Inside each fork of a pallet truck a rocker turns on a 22 mm pin and presses the load wheels down; four of these parts a truck, 600 a year, pass the push of a rod into it. With the rocker's arm level and pointing backward, take the pivot as zero. The rod's 20 mm pin lies 6.5 mm forward and 28.3 mm up. The pivot's bush has an outside diameter of 25 mm, is 20 mm long, and is shared with the 12 mm thick arm that lies against this part's outer face. Between that arm and the rod there is 14 mm. A cross web, 34 to 14 mm behind the pivot and 38 mm high, butts on the inner face. The rod pushes backward with up to 50 kN, of which about 10 kN comes through each of these parts' eyes. The fork's top is 44 mm above the pivot; it is a 5 mm plate with a window 106 mm wide over the rocker, into which the two of these parts in a fork, 100 mm over their outer faces, rise with 3 mm to spare on each side. At its lowest the pivot is 41 mm above the floor and must pass over a 22 mm board.

Space decides this shape. Of the 14 mm beside the rod I use 12 mm of S355 plate, which leaves 2 mm of running room. It is laser-cut and welded flat to the arm and to the web.

The upper eye has a radius of 15 mm round its 20 mm bore. Its centre swings 29 mm from the pivot, so at its highest it is just level with the fork's top. Ten kN on 20 x 12 mm is a bearing pressure of 42 MPa.

Round the pivot the boss has a radius of only 17 mm, which passes 2 mm over the board but leaves 4.5 mm of wall below the bush. The rod pushes backward, so the pivot pin bears on the front of the bore, and there the outline swells to 12.5 mm of wall. Behind, the plate widens to reach past the web.

Both bores are reamed after welding, the lower one together with the arm, so that a single bush sits in both.

The part in OpenSCAD (millimetres):

```openscad
// Arm lug. Welded flat on an arm; the two are reamed together for one bush, flush with the lug's inner face, which takes the rod's push straight to the pin's end.

$fn = 96;

PLATE = 12;
PIN = 20;
BUSH_OD = 25;  // ISO 3547 wrapped bush
ROCKER_LUG = 29;
ROCKER_LUG_ANGLE = 77;
BOSS_R = 17;
ROCKER_WEB = [-34, -14];
ROCKER_WEB_H = 38;
EYE_R = 15;
eps = 0.1;

function polar(r, angle) = [r * cos(angle), r * sin(angle)];

// The face that a belt round circles [x, y, r] encloses.
module lobes(circles) {
    hull()
        for (c = circles)
            translate([c[0], c[1]]) circle(c[2]);
}

// Round holes through the plate.
module holes(d, centres) {
    for (c = centres)
        translate(c) cylinder(h = PLATE + 2 * eps, d = d, center = true);
}

LUG_EYE = polar(ROCKER_LUG, ROCKER_LUG_ANGLE);
BOSS = [0, 0, BOSS_R];
BOSS_NOSE = [10, -2, BOSS_R - 2];  // thin below the pivot, and thick ahead of it, where the pin bears

rotate([90, 0, 0])
    difference() {
        linear_extrude(height = PLATE, center = true)
            lobes([
                BOSS,
                BOSS_NOSE,
                [LUG_EYE[0], LUG_EYE[1], EYE_R],
                [ROCKER_WEB[0], ROCKER_WEB_H - 3, 6],
                [-56, 6, 12]
            ]);
        holes(BUSH_OD, [[0, 0]]);
        holes(PIN, [LUG_EYE]);
    }
```
